- Gives the screws in a connector box's roof something to hold in. The box covers a sealed terminal tray.
- The tray's roof is 2 mm steel, 352 mm long, and is zinc plated after assembly. The box's roof, also 2 mm, lies 5 mm above it.
- Six M4 × 6 screws come down through the box's roof, 48 mm apart in one row. Taking the tray's left end as zero, the first is at 94 mm. The row is 14 mm in front of the tray's back face, whose bend takes up the first 4 mm.
- The tray must stay dust-tight: no holes in its roof.
- Light load, some vibration; 400 a year.

The gap fixes the thickness at 5 mm, and that suits the screws. After 2 mm of sheet, 4 mm of thread is left, so they grip without touching the tray. Its roof needs no holes and stays tight. Rivet nuts would have pierced it.

I laser-cut the strip from S235, tap the six holes in a jig, and weld it to the tray before both are zinc plated. Mild steel welds to the tray without trouble.

It is 18 mm wide, so its rear edge stops 1 mm short of the tray's bend and it lies flat. At 264 mm long it runs 12 mm past the end screws. One strip also keeps the six threads in line, which six loose blocks would not.

CAD program (build123d, mm):

```python
"""Roof strip, lying on the tray's roof at z = 0. x = 0 is 209 mm to the right of the tray's left end; y = 0 is the row of screws, with +y to the rear."""

import math
from collections import namedtuple
from build123d import *

STOCK = 3
PITCH = {3: 0.5, 4: 0.7, 5: 0.8, 6: 1, 8: 1.25, 10: 1.5, 12: 1.75, 14: 1.5, 16: 2, 20: 2.5, 24: 3}
BOX_TOP = 212
SHEET = 2
TRAY_TOP = 205


def facing(way, x=0, y=0, z=0):
    """The plane through a point that looks along "+X" ... "-Z"."""
    normal = [int(way[0] + "1") * (way[1] == axis) for axis in "XYZ"]
    return Plane((x, y, z), x_dir=(0, 1, 0) if way[1] == "X" else (1, 0, 0), z_dir=normal)


def chain(bends):
    """A closed wire of arcs (start, middle, end) and sharp corners, with lines between them."""
    edges = []
    for here, after in zip(bends, bends[1:] + bends[:1]):
        if len(here) == 3:
            edges.append(Edge.make_three_point_arc(*here))
        if (after[0] - here[-1]).length > 1e-5:
            edges.append(Edge.make_line(here[-1], after[0]))
    return Wire(edges)


def rounded(corners):
    """The wire through corners (x, y) or (x, y, radius)."""
    points, bends = [Vector(*c[:2]) for c in corners], []
    for k, (p, corner) in enumerate(zip(points, corners)):
        if len(corner) < 3 or not corner[2]:
            bends.append([p])
            continue
        a, b = (points[k - 1] - p).normalized(), (points[(k + 1) % len(points)] - p).normalized()
        half, r = math.acos(a.dot(b)) / 2, corner[2]
        bends.append([p + a * (r / math.tan(half)), p + (a + b).normalized() * (r / math.sin(half) - r), p + b * (r / math.tan(half))])
    return chain(bends)


def outline(*corners):
    area = sum(a[0] * b[1] - a[1] * b[0] for a, b in zip(corners, corners[1:] + corners[:1]))
    return Face(rounded(corners if area > 0 else corners[::-1]))


def oblong(x0, x1, y0, y1, r=0):
    return outline((x0, y0, r), (x1, y0, r), (x1, y1, r), (x0, y1, r))


def prism(face, z0, z1):
    return Solid.extrude(Pos(0, 0, z0) * face, (0, 0, z1 - z0))


def turned(*profile):
    """A profile (r, z) or (r, z, radius), revolved about z."""
    return Solid.revolve(Plane.XZ * outline(*profile), 360, Axis.Z)


def rod(d, z0, z1, bore=0):
    return turned((bore / 2, z0), (d / 2, z0), (d / 2, z1), (bore / 2, z1))


Flat = namedtuple("Flat", "name plane size inner stock", defaults=(0, STOCK + 1))  # size: a diameter, or (length, width)
Seat = namedtuple("Seat", "name plane d depth cored lead", defaults=(0, 1))  # cored: the hole that is there before
Recess = namedtuple("Recess", "name plane d depth width bore")  # a groove or back face, reached through a bore
Drilled = namedtuple("Drilled", "name plane points d depth")
Sunk = namedtuple("Sunk", "name plane points d depth mouth")
Reamed = namedtuple("Reamed", "name plane points d depth")
Blind = namedtuple("Blind", "name plane points d depth lead", defaults=(0,))  # reamed to its floor, after a twist drill
Tapped = namedtuple("Tapped", "name plane points d depth fine", defaults=(0,))  # fine: the pitch, if it isn't the usual one
DRILL_POINT, TWIST_POINT = 140, 118


def pitch_of(cut):
    return cut.fine or PITCH[cut.d]


def drilled_depth(cut):
    return cut.depth + (3 * pitch_of(cut) if isinstance(cut, Tapped) else 2 * isinstance(cut, Reamed))


def drill_size(cut):
    return round(cut.d - (pitch_of(cut) if isinstance(cut, Tapped) else 0.2 * isinstance(cut, (Reamed, Blind))), 2)


def cutters(cuts):
    """The metal that a list of machined features takes away."""
    solids = []
    for cut in cuts:
        if isinstance(cut, Flat) and isinstance(cut.size, tuple):
            tool = prism(oblong(-cut.size[0] / 2, cut.size[0] / 2, -cut.size[1] / 2, cut.size[1] / 2, 10), 0, cut.stock)
        elif isinstance(cut, Flat):
            tool = rod(cut.size, 0, cut.stock, cut.inner)
        elif isinstance(cut, Seat):
            mouth = [(cut.d / 2, -cut.lead), (cut.d / 2 + cut.lead, 0)] if cut.lead else [(cut.d / 2, 0)]
            tool = turned((0, -cut.depth), (cut.d / 2, -cut.depth), *mouth, (0, 0))
        elif isinstance(cut, Recess):
            tool = rod(cut.d, -cut.depth - cut.width, -cut.depth)
        elif isinstance(cut, Blind):
            mouth = [(cut.d / 2, -cut.lead), (cut.d / 2 + cut.lead, 0)] if cut.lead else [(cut.d / 2, 0)]
            tool = turned((0, -cut.depth - cut.d / 2 / math.tan(math.radians(TWIST_POINT / 2))), (cut.d / 2, -cut.depth), *mouth, (0, 0))
        else:
            r, deep = drill_size(cut) / 2, drilled_depth(cut)
            mouth = getattr(cut, "mouth", cut.d) / 2
            step = [] if isinstance(cut, Drilled) else [(r, r - mouth)] if isinstance(cut, Sunk) else [(r, -cut.depth), (mouth, -cut.depth)]
            tool = turned((0, -deep - r / math.tan(math.radians(DRILL_POINT / 2))), (r, -deep), *step, (mouth, 0), (0, 0))
        solids += [cut.plane.location * Pos(*p) * tool for p in getattr(cut, "points", [(0, 0)])]
    return solids


ROOF_SCREWS = range(-115, 126, 48)
ROOF_STRIP_T = BOX_TOP - SHEET - TRAY_TOP
ROOF_STRIP_HOLES = Tapped("roof screws", facing("+Z", z=ROOF_STRIP_T), [(x, 0) for x in ROOF_SCREWS], 4, ROOF_STRIP_T + 2)


def roof_strip_flat():
    return oblong(ROOF_SCREWS[0] - 12, ROOF_SCREWS[-1] + 12, -9, 9, 2)


face = roof_strip_flat()
thickness = ROOF_STRIP_T
cuts = [ROOF_STRIP_HOLES]

with BuildPart() as piece:
    extrude(face, thickness, (0, 0, 1))
    add(cutters(cuts), mode=Mode.SUBTRACT)

result = piece.part
```
